Clamping bows the 3.5 m beam of a folding machine upward in the middle. A tie over its top edge should resist this and allow a fine correction by a nut. The datum is the middle of the beam's top edge.

- A 20 mm post stands there and pushes the tie up; its top is 208 mm above the datum. An M20 nut (pitch 2.5 mm) at its foot raises it.
- The beam's face plate is 40 mm thick. Its top edge runs straight from 1200 mm out, 80 mm below the datum, to 1770 mm out, 218 mm below it. The tie is to be anchored on these two slopes.
- Between them the edge is arched and must stay clear of the tie.
- It must stand one full turn of the nut from hand-tight.
- Needed: 60 a year.

Both the beam's bow under load and the nut pull on this tie, so a slim flat bar will do: S355, 30 × 16 mm.

The two slopes of the face plate, carried on upward, meet just above the post. The bar follows these lines, so a single bend in the middle is enough, and each leg falls at 13.6°. The inside radius of 40 mm makes the bend about as long as the post is wide.

Each leg lies on its slope for some 380 mm, a long seam for the weld. The bar is 10 mm narrower than the plate, which leaves a 5 mm ledge on both sides for the fillets.

One turn of the nut lifts the post 2.5 mm and stretches each free leg by 2.5 × sin 13.6° = 0.59 mm in 1235 mm. If the beam does not give, that is 100 MPa, or 48 kN in the bar, well below yield at 355 MPa.

The part in CadQuery (millimetres):

```python
"""Truss tie. Flat bar 30 x 16, bent once over the post; origin at the corner of its underside."""

from math import atan2, cos, sin
import cadquery as cq

INNER = 1770
FACE_END = 668
TRUSS_APEX = 1096
TRUSS_HALF = 1570
TRUSS_W = 30
TRUSS_T = 16
TRUSS_R = 40
TRUSS_FALL = (TRUSS_APEX - FACE_END) / INNER

fall, lean = TRUSS_FALL * TRUSS_HALF, atan2(TRUSS_FALL, 1)
x, y = TRUSS_HALF + TRUSS_T * sin(lean), TRUSS_T * cos(lean) - fall

# Both faces of the bend share one centre, below the corner
bend_y = -TRUSS_R / cos(lean)
outer_r = TRUSS_R + TRUSS_T

result = (
    cq.Workplane("XY")
    .moveTo(-TRUSS_HALF, -fall)
    .lineTo(-TRUSS_R * sin(lean), bend_y + TRUSS_R * cos(lean))
    .threePointArc((0, bend_y + TRUSS_R), (TRUSS_R * sin(lean), bend_y + TRUSS_R * cos(lean)))
    .lineTo(TRUSS_HALF, -fall)
    .lineTo(x, y)
    .lineTo(outer_r * sin(lean), bend_y + outer_r * cos(lean))
    .threePointArc((0, bend_y + outer_r), (-outer_r * sin(lean), bend_y + outer_r * cos(lean)))
    .lineTo(-x, y)
    .close()
    .extrude(-TRUSS_W)
)
```
